A fogging unit of 21 kg stands on top of a mobile robot's frame, and this part joins the two. Measured from the robot's axis, it rests on four columns with M5 threads at (±108, ±70) and (±128, ±70), and a light deck hangs from it on four 12 mm spacers with M5 threads at (±135, ±135). The unit's foot is a rim of 320 × 256; four M10 studs at (±100, ±100) hold it and may each pull with 110 N. Cover brackets with M4 screws at (±171, ±138) hang below, their outer faces at x = ±189. Two cable plugs at (−36, 20) must be reached by hand from above, with their leads rising at (−36, −66), and disinfectant that drips on the part leaves by a 32 mm pipe at (−140, 100). Two rubber kerbs, 6 wide and 4 high, are bonded on top of the part and make a gutter that leads there: one runs along its edge, the other, 242 × 240 outside, round the plugs and studs. Notches in the foot's rim let the drips through to the pipe.

The foot's rim needs a flat seat all round, so this is a plate, laser cut from 4 mm S235 and powder coated against the drips. It measures 372 × 340 with cut corners: wider than the foot by 26 mm at each side and 42 at front and rear, which leaves a margin for a gutter, and 3 mm short of the brackets' faces.

Four millimetres are ample for the studs. Each is 31 mm from the nearest column screw, so 110 N bends a strip 60 wide with 110 × 31 / 160 = 21 MPa, far below the steel's 235. The M4 bracket threads are cut straight into the plate.

A hand hole of 110 × 150 with 20 mm corners takes in both the plugs and the rising leads, and still leaves almost 50 mm of steel beside the studs' holes. Those are 10.5 mm. The pipe's hole is 32.4 mm, close enough for the pipe to be bonded in it.

The part in CadQuery (millimetres):

```python
"""Top plate."""

import cadquery as cq

CLEAR = {3: 3.4, 4: 4.5, 5: 5.5, 6: 6.6}


def four(x, y):
    return [(x, y), (-x, y), (-x, -y), (x, -y)]


def pair(x, y):
    return [(x, y), (-x, y)]


def around(centres, offsets):
    return [(x + u, y + v) for x, y in centres for u, v in offsets]


SIDE_WELL_X, SIDE_WELL_Y = 189, 138
TOP_W = 372
TOP_D = 340
TOP_T = 4
HANGERS = four(135, 135)
COLUMNS = four(118, 70)
COLUMN_PORTS = pair(10, 0)
BRACKET_HOLE = 18
DRAIN = [(-140, 100)]
DRAIN_D = 32
DOWEL_D = 10
DOWELS = four(100, 100)

SIDE_SCREWS = four(SIDE_WELL_X - BRACKET_HOLE, SIDE_WELL_Y)
COLUMN_SCREWS = around(COLUMNS, COLUMN_PORTS)
TOP_TAP_D = 4

plate = (
    cq.Workplane("XY")
    .rect(TOP_W, TOP_D)
    .extrude(TOP_T)
    .edges("|Z")
    .chamfer(28)
    .edges("|Z")
    .fillet(8)
)

# hand hole, through which the sprayer's leads are drawn out
hand_hole = (
    cq.Workplane("XY", origin=(0, -10, 0))
    .rect(110, 150)
    .extrude(TOP_T)
    .edges("|Z")
    .fillet(20)
)

result = (
    plate.cut(hand_hole)
    .faces(">Z")
    .workplane(origin=(0, 0, TOP_T))
    .pushPoints(SIDE_SCREWS)
    .hole(TOP_TAP_D)
    .pushPoints(COLUMN_SCREWS + HANGERS)
    .hole(CLEAR[5])
    .pushPoints(DOWELS)
    .hole(DOWEL_D + 0.5)
    .pushPoints(DRAIN)
    .hole(DRAIN_D + 0.4)
)
```
